Three slim motor drives and a control unit, each in a sheet case 49 mm wide with 46 mm inside, need an upper end wall that lets out the warm air of a 15 m³/h fan and keeps fingers out to IP20. Distances run forward from the case's back, which is 1.5 mm thick: a data socket snaps into a window of 16 x 40 mm at 182 mm, an insulating carrier 42 mm wide starts at 222 mm and is held from above by two 4.2 mm screws at 231 mm, 15 mm either side of the middle, and the control unit's front needs one such screw on the middle line there. The removable side cover has a 2.2 mm screw at 195 mm, 8 mm below the top; 1200 walls are needed each year.

This wall closes the case, lets air out and holds three neighbours, at almost no load. Galvanised DX51D of 1 mm is enough, laser cut, folded and spot welded to the case.

Lips 14 mm deep run along the back and both sides. The back lip and the one at the case's fixed side give the welds their seat; the other is not welded, and takes the screw of the removable cover. The hole for that screw is in both side lips alike. They stop 212 mm from the back, 10 mm before the insulating carrier, which needs nearly the full inner width.

Eighteen slots of 32 x 6 mm let the air out: 3456 mm² in all, so it leaves at 15 / 3600 / 0.003456 = 1.2 m/s. At 6 mm they are too narrow for the 12.5 mm probe of IP20.

In front of the socket's window lie two clearance holes for the carrier's screws. Between them is a 3.2 mm hole in which the control unit's front screw cuts its own thread, so one wall serves both kinds of case.

The model, in FreeCAD:

```python
"""Narrow top deck, drawn upside down: y runs down into the case from the deck's outer face, z forward from the case's back."""

import FreeCAD as App
import Part
from FreeCAD import Vector

SHEET = 1.5
BEND_R = {1: 1, SHEET: 2, 2: 2, 3: 3, 4: 4, 5: 5}  # inside radius for each thickness
SMALL_PILOT, SMALL_CLEAR = 3.2, 4.6  # for 4.2 tapping screws
DRIVE_H = 380
NARROW = 49
THIN = 1
LINK_SOCKET_Z = 182
LINK_SOCKET_FOOT = (16, 40)
CARRIER_Z = 222
CARRIER_SCREWS = [(-15, 231), (15, 231)]
DECK_LIP = 14
SIDE_COVER_SCREWS = [(8, 195), (DRIVE_H - 8, 195), (DRIVE_H / 2, 13)]
COVER_PILOT = 1.8
X, Y, Z = Vector(1, 0, 0), Vector(0, 1, 0), Vector(0, 0, 1)


def rounds(points, d):
    """Cutters for round holes through the deck, at x, z."""
    return [Part.makeCylinder(d / 2, THIN, Vector(x, 0, z), Y) for x, z in points]


def oblongs(points, w, h):
    """Cutters for rectangular holes through the deck, centred at x, z."""
    return [Part.makeBox(w, THIN, h, Vector(x - w / 2, 0, z - h / 2)) for x, z in points]


def folded(points, t):
    """Section of sheet t thick that lies inside the line through the points, with square bends."""
    ways = [(b - a).normalize() for a, b in zip(points, points[1:])]
    radius = BEND_R[t] + t
    outlines = []
    ends = []
    for side in (0, t):
        first = last = points[0] + ways[1] * side
        r = radius - side
        edges = []
        for corner, a, b in zip(points[1:], ways, ways[1:]):
            centre = corner + (b - a) * radius
            start, middle, end = centre - b * r, centre + (a - b).normalize() * r, centre + a * r
            edges.append(Part.LineSegment(last, start).toShape())
            edges.append(Part.Arc(start, middle, end).toShape())
            last = end
        tip = points[-1] - ways[-2] * side
        edges.append(Part.LineSegment(last, tip).toShape())
        outlines.append(edges)
        ends.append((first, tip))
    outer, inner = outlines
    head, tail = [Part.LineSegment(a, b).toShape() for a, b in zip(*ends)]
    return Part.Face(Part.Wire(outer + [tail] + inner[::-1] + [head]))


def channel(w, depth, t, z):
    return folded([Vector(-w / 2, depth, z), Vector(-w / 2, 0, z), Vector(w / 2, 0, z), Vector(w / 2, depth, z)], t)


def relief_of(t):
    """How far a corner's relief reaches from the outer face: half a thickness past the bend."""
    return BEND_R[t] + 1.5 * t


def deck(w, reach, vents):
    """End wall of a drive, spot welded to the chassis' back and side."""
    inner = w - 2 * SHEET
    bottom = SHEET + relief_of(THIN)
    sides = channel(inner, DECK_LIP, THIN, bottom).extrude(Z * (CARRIER_Z - 10 - bottom))
    x = 3 - inner / 2
    foot = folded([Vector(x, 0, reach), Vector(x, 0, SHEET), Vector(x, DECK_LIP, SHEET)], THIN)
    body = sides.fuse(foot.extrude(X * (inner - 6))).removeSplitter()
    y, z = SIDE_COVER_SCREWS[0]
    cover_hole = Part.makeCylinder(COVER_PILOT / 2, w, Vector(-w / 2, y, z), X)
    return body.cut(oblongs([(0, z) for z in vents], 32, 6) + [cover_hole])


w = NARROW

part = deck(w, 238, range(10, 150, 8))
cutters = rounds(CARRIER_SCREWS, SMALL_CLEAR)
cutters += rounds([(0, CARRIER_SCREWS[0][1])], SMALL_PILOT)  # for a full-height front
cutters += oblongs([(0, LINK_SOCKET_Z)], *LINK_SOCKET_FOOT)

result = part.cut(cutters)
Part.show(result)
```
